This plate hangs a drone's battery box from two rails, and closes the box's top. Datum: aircraft centre, x to the side, y to the rear.

- Rail clamps: 3 mm screws at (±67, −74) and (±67, 60).
- Box: 102 mm wide, from y = −78 to 65, fixed by 2.9 mm screws at (±45.5, −50) and (±45.5, 26).
- A 92 mm wide strap, centred on y = −12, goes round box and plate and must lie against the box's sides.
- A 20 × 1.5 mm tie loops behind the battery. It passes through the plate just behind y = 57 and just behind y = 65.
- Leg housings fill the space beyond x = ±62, for 33 mm each way from y = 0.
- Battery and box weigh 2.15 kg; landings reach 3 g.
- 1,000 a year.

A flat plate with holes and slots is enough, so I rout it from 2 mm phenolic laminate, which is light and does not conduct beside battery leads.

It is 148 mm wide, to reach past the clamp screws, and 188 mm long. Between y = −63 and 39 it narrows to 102 mm, the box's own width. The strap then lies flat on the box's sides with 5 mm to spare at each end, and the leg housings have their room.

The waist is the weak section. If the whole 63 N of a 3 g landing hung midway between the clamps, 134 mm apart, it would see 2,110 N mm / 68 mm³ = 31 MPa, which the laminate carries.

Two 26 × 4.5 mm slots pass the tie, one each side of the box's rear wall. Screw holes are 3.4 mm, and the outer corners have an 18 mm radius.

The part in CadQuery (millimetres):

```python
"""Tray. It is also the roof of the box."""

import cadquery as cq

SIDES = (1, -1)
CLEAR = {2.5: 2.9, 3: 3.4, 4: 4.5}  # clearance holes
RAIL_X = 77.5
TRAY_T = 2
TRAY_W = 148
TRAY_FRONT = -104
TRAY_BACK = 84
TRAY_CLAMP_Y = (-74, 60)
TRAY_CLAMP_REACH = 10.5
BOX_W = 102
BOX_FRONT = -78
BOX_BACK = 65
BOX_SCREWS = [(x, y) for x in (-45.5, 45.5) for y in (-50, 26)]
BATTERY = (80, 130, 90)
FOAM_FITTED = 5
BATTERY_BACK = BOX_FRONT + FOAM_FITTED + BATTERY[1]
TIE_T = 1.5
TIE_SLOT = (26, 4.5)
STRAP_Y = -12
STRAP_W = 92

TRAY_SCREWS = [(s * (RAIL_X - TRAY_CLAMP_REACH), y) for s in SIDES for y in TRAY_CLAMP_Y]
TIE_SLOTS = (BATTERY_BACK + TIE_T - TIE_SLOT[1] / 2, BOX_BACK + TIE_SLOT[1] / 2)

waist = (
    cq.Workplane("XY")
    .pushPoints([(s * (BOX_W / 2 + TRAY_W) / 2, STRAP_Y) for s in SIDES])
    .rect(TRAY_W - BOX_W / 2, STRAP_W + 2 * 5)
    .extrude(TRAY_T)
    .edges("|Z")
    .fillet(4)
)

result = (
    cq.Workplane("XY")
    .center(0, (TRAY_FRONT + TRAY_BACK) / 2)
    .rect(TRAY_W, TRAY_BACK - TRAY_FRONT)
    .extrude(TRAY_T)
    .edges("|Z")
    .fillet(18)
    .cut(waist)
    .faces(">Z")
    .workplane(origin=(0, 0, TRAY_T))
    .pushPoints(TRAY_SCREWS + BOX_SCREWS)
    .hole(CLEAR[3])
    .faces(">Z")
    .workplane(origin=(0, 0, TRAY_T))
    .pushPoints([(0, y) for y in TIE_SLOTS])
    .slot2D(*TIE_SLOT)
    .cutThruAll()
)
```
